A robot finds its way by a magnetic tape on the floor, and this part holds the sensor that reads it, at 20 to 40 mm above the tape. The sensor is a bar of 150 x 22 x 16 mm, 110 g, lying across the robot, with two M4 threads 100 mm apart in its top and its lead coming out between them. Above is a steel base plate, with its underside 70 mm over the floor; centred on the lead it has a grommet of 14 mm bore that stands 2 mm down, and four M5 threads, 90 apart across the robot and 70 along it. Each of the 150 robots built in a year has one, and it gets splashed when floors are mopped.

The carrier must not disturb the field that the sensor reads, so steel is out. I choose 2 mm 5052 aluminium, which bends well and stands splashes without a coating.

The shape is a hat, hung upside down: a floor for the sensor, two walls, and two feet under the base plate. It is 24 mm high, which puts the sensor's face at 70 - 24 - 16 = 30 mm, the middle of its range, with 10 mm to spare both ways.

The floor is 40 mm wide inside. That leaves room for the heads of the sensor's screws, and for the lead, which goes up through a 14 mm hole straight to the grommet. The sensor is screwed on first, and the hat then goes up with four screws from below. The feet are 22 mm wide, so the screw heads sit clear of the bends. At 120 mm long, the carrier takes both hole patterns, and the sensor stands out 15 mm at each end.

The part in build123d (millimetres):

```python
"""Sensor carrier."""

from build123d import *

CARRIER_W = 120
CARRIER_IN = 40
CARRIER_H = 24
CARRIER_FOOT = 22
CARRIER_T = 2
CARRIER_PITCH = (90, 70)
TRACK_PITCH = 100
LEAD_HOLE = 14
SIDES = (1, -1)  # left, right


def grid(pitch):
    return [(sx * pitch[0] / 2, sy * pitch[1] / 2) for sx in SIDES for sy in SIDES]


def drilled(*patterns):
    """Round holes as a sketch. A pattern is a diameter and its points."""
    with BuildSketch() as holes:
        for d, points in patterns:
            with Locations(*points):
                Circle(d / 2)
    return holes.sketch


def bent(points, thickness, width, plane):
    """A strip whose middle follows the points, bent with an inner radius of one thickness."""
    with BuildPart() as strip:
        with BuildSketch(plane):
            with BuildLine():
                FilletPolyline(*points, radius=1.5 * thickness)
            trace(line_width=thickness)
        extrude(amount=width / 2, both=True)
    return strip.part


def sensor_screws():
    """In the carrier's floor, for the track sensor."""
    return [(side * TRACK_PITCH / 2, 0) for side in SIDES]


low, high, wall, end = CARRIER_T / 2, CARRIER_H - CARRIER_T / 2, (CARRIER_IN + CARRIER_T) / 2, CARRIER_IN / 2 + CARRIER_T + CARRIER_FOOT
with BuildPart() as carrier:
    add(bent([(-end, high), (-wall, high), (-wall, low), (wall, low), (wall, high), (end, high)], CARRIER_T, CARRIER_W, Plane.YZ))
    with BuildSketch():
        add(drilled((5.5, grid(CARRIER_PITCH)), (4.5, sensor_screws()), (LEAD_HOLE, [(0, 0)])))
    extrude(amount=CARRIER_H, mode=Mode.SUBTRACT)

result = carrier.part
```
